We build 80 screw jacks a year, and each needs one of these at the brake end of its worm shaft. It closes a barrel of 75.02 mm bore and 126 mm outside diameter, fastened by four M8 threads on a 106 mm circle. A ball bearing's outer ring ends 5 mm inside the barrel's face and has to be held there, against as much as 9 kN at stall. The shaft is 28 mm where it passes through, with a 47 mm lip seal, 7 mm wide, to keep grease in and grit out. A spring brake of 102 mm diameter sits directly on the outside with three M5 screws on a 90 mm circle. Its 77 mm lined disc needs a flat metal face to rub on, and its hub begins 13 mm outside the barrel.

The cap is bearing retainer, seal housing and brake face in one, so nothing else has to fit in the 13 mm before the brake's hub. I make it 12 mm thick.

A 74.97 mm spigot reaches 4.8 mm into the barrel and stops 0.2 mm short of the bearing's outer ring. It is bored to 67 mm, so it touches only that ring. The seal sits in a 47 mm seat, with a 30 mm hole round the shaft beyond.

The four M8 heads are sunk 8.5 mm, flush under the brake. Their recesses start 46 mm from the centre, outside the disc's 38.5 mm radius, so the rubbing face is unbroken. At 9 kN each screw takes 2.3 kN. S355 bar, turned and drilled, gives a hard enough plain face, which stays unpainted.

The model, in CadQuery:

```python
"""Worm cap."""

import cadquery as cq

CLEAR = {5: 5.5, 6: 6.6, 8: 9, 10: 11, 12: 13.5, 16: 17.5, 20: 22}
HEAD_ROOM, HEAD_DEEP = 14, 8.5  # counterbore for an M8 socket screw
WORM_SEAT = 80
BALL_OD, BALL_SHOULDER = 75, 67
WORM_BALL = (32, BALL_OD, 20)
BALL_SPIGOT = BALL_OD - 0.03
BARREL_HALF = 105
BARREL_FLANGE = 63
BARREL_BOLT_R = 53
CAP_T = 12
BRAKE_BOLT_R = 45
WORM_SEAL = (47, 28, 7)
CAP_PLAY = 0.2

WORM_SEAT_END = WORM_SEAT + WORM_BALL[2]


def seal_seat(low, seal, top, edge):
    """The bore of a cap whose spigot bears on a bearing's outer ring, and which holds a lip seal."""
    outside, bore, wide = seal
    shoulder_r, seal_r, bore_r = BALL_SHOULDER / 2, outside / 2, (bore + 2) / 2
    return [
        (bore_r + edge, top),
        (bore_r, top - edge),
        (bore_r, wide + edge),
        (bore_r + edge, wide),
        (seal_r, wide),
        (seal_r, edge),
        (seal_r + edge, 0),
        (shoulder_r, 0),
        (shoulder_r, low + edge),
        (shoulder_r + edge, low),
    ]


def make_worm_cap():
    """Its outer face is left bare for the brake's disc."""
    low = WORM_SEAT_END + CAP_PLAY - BARREL_HALF
    edge = 0.5
    spigot_r = BALL_SPIGOT / 2
    outside = [
        (spigot_r - edge, low),
        (spigot_r, low + edge),
        (spigot_r, 0),
        (BARREL_FLANGE - edge, 0),
        (BARREL_FLANGE, edge),
        (BARREL_FLANGE, CAP_T - edge),
        (BARREL_FLANGE - edge, CAP_T),
    ]
    top = cq.Workplane("XY", origin=(0, 0, CAP_T))
    return (
        cq.Workplane("XZ")
        .polyline(outside + seal_seat(low, WORM_SEAL, CAP_T, edge))
        .close()
        .revolve(360, (0, 0, 0), (0, 1, 0))
        .copyWorkplane(top)
        .polarArray(BARREL_BOLT_R, 45, 360, 4)
        .cboreHole(CLEAR[8], HEAD_ROOM, HEAD_DEEP)
        .copyWorkplane(top)
        .polarArray(BRAKE_BOLT_R, 0, 360, 3)
        .hole(5)
    )


result = make_worm_cap()
```
